A laser scanner stands on a round aluminium post at the front of a patrol robot. This part closes the post's top and holds the scanner's mounting plate, so that the scanner comes off with its plate. The post is 88.9 mm outside and 82.55 mm in the bore; its end is zero. The plate is 106 mm across, its underside is at 3.74 mm, and it has four M3 threads on a 97 mm circle. The 9.5 mm head of the scanner's own screw hangs 6.35 mm below the plate at the centre. Screws must go in from below, outside the post. Someone may shove the scanner's top with 100 N, 103 mm above the plate's underside. It stands in the rain, and 150 are needed each year.

A flanged disc turned from 6061 bar does the job and can be welded to the aluminium post. An 82 mm spigot, 3 mm deep, centres it in the bore. The flange is 105 mm across, just inside the plate's edge, and 3.74 mm thick.

Four 3.4 mm holes on the 97 mm circle put the M3 screws outside the post. A 5.7 mm button head clears the post's wall by 1.2 mm, so the weld must be stitched between the screws. The stitches alone don't keep rain out of the post, and nor would a bare face under the plate. So the gaps between the stitches are closed with neutral silicone, kept under 1 mm thick at the screw heads. It goes on after painting, as paint doesn't stick to it. The plate is laid in a thin film of non-setting sealant, as silicone would glue it down and the scanner must come off with it.

A 20 mm centre hole clears the scanner's screw head. The shove gives 10.3 N m, or about 4 × 10.3 / (4 × 0.097) = 106 N on the worst screw. The screws sit only 4 mm outside the post, so the flange bends very little.

The part in FreeCAD (millimetres):

```python
"""Lidar seat. It is stitch-welded to the post between its screws. Neutral silicone closes the gaps between the stitches
after painting, and the scanner's plate is laid in non-setting sealant; neither is drawn. z = 0 is the top of the scanner's plate; the post ends at z = -8.5."""

import FreeCAD as App
import Part
from FreeCAD import Vector

CLEAR = {1.6: 1.8, 2: 2.4, 3: 3.4, 4: 4.5, 5: 5.5, 6: 6.6, 8: 9, 10: 11}
POST_SEAT = 8.5
LIDAR_PLATE, SEAT_PCD, SEAT_BORE = (106, 4.76), 97, 20


def circle(d, count, z=0, start=0):
    """Places on a pitch circle."""
    return [App.Rotation(Vector(0, 0, 1), start + 360 * k / count).multVec(Vector(d / 2, 0, z)) for k in range(count)]


def drill(shape, places, d, depth):
    """Holes that go down from each place."""
    return shape.cut([Part.makeCylinder(d / 2, depth, p - Vector(0, 0, depth)) for p in places])


def turned(profile):
    """A body revolved about z from its (diameter, z) corners."""
    points = [Vector(d / 2, 0, z) for d, z in profile]
    half = Part.Face(Part.makePolygon(points + points[:1]))
    return half.revolve(Vector(0, 0, 0), Vector(0, 0, 1), 360)


LIDAR_SEAT_OUTSIDE = [(81, -POST_SEAT - 3), (82, -POST_SEAT - 2.5), (82, -POST_SEAT), (104, -POST_SEAT), (105, 0.5 - POST_SEAT), (105, -LIDAR_PLATE[1] - 0.5), (104, -LIDAR_PLATE[1])]

seat = turned([(SEAT_BORE, -POST_SEAT - 3), *LIDAR_SEAT_OUTSIDE, (SEAT_BORE, -LIDAR_PLATE[1])])
seat = drill(seat, circle(SEAT_PCD, 4, start=45), CLEAR[3], POST_SEAT)

result = seat
Part.show(result)
```
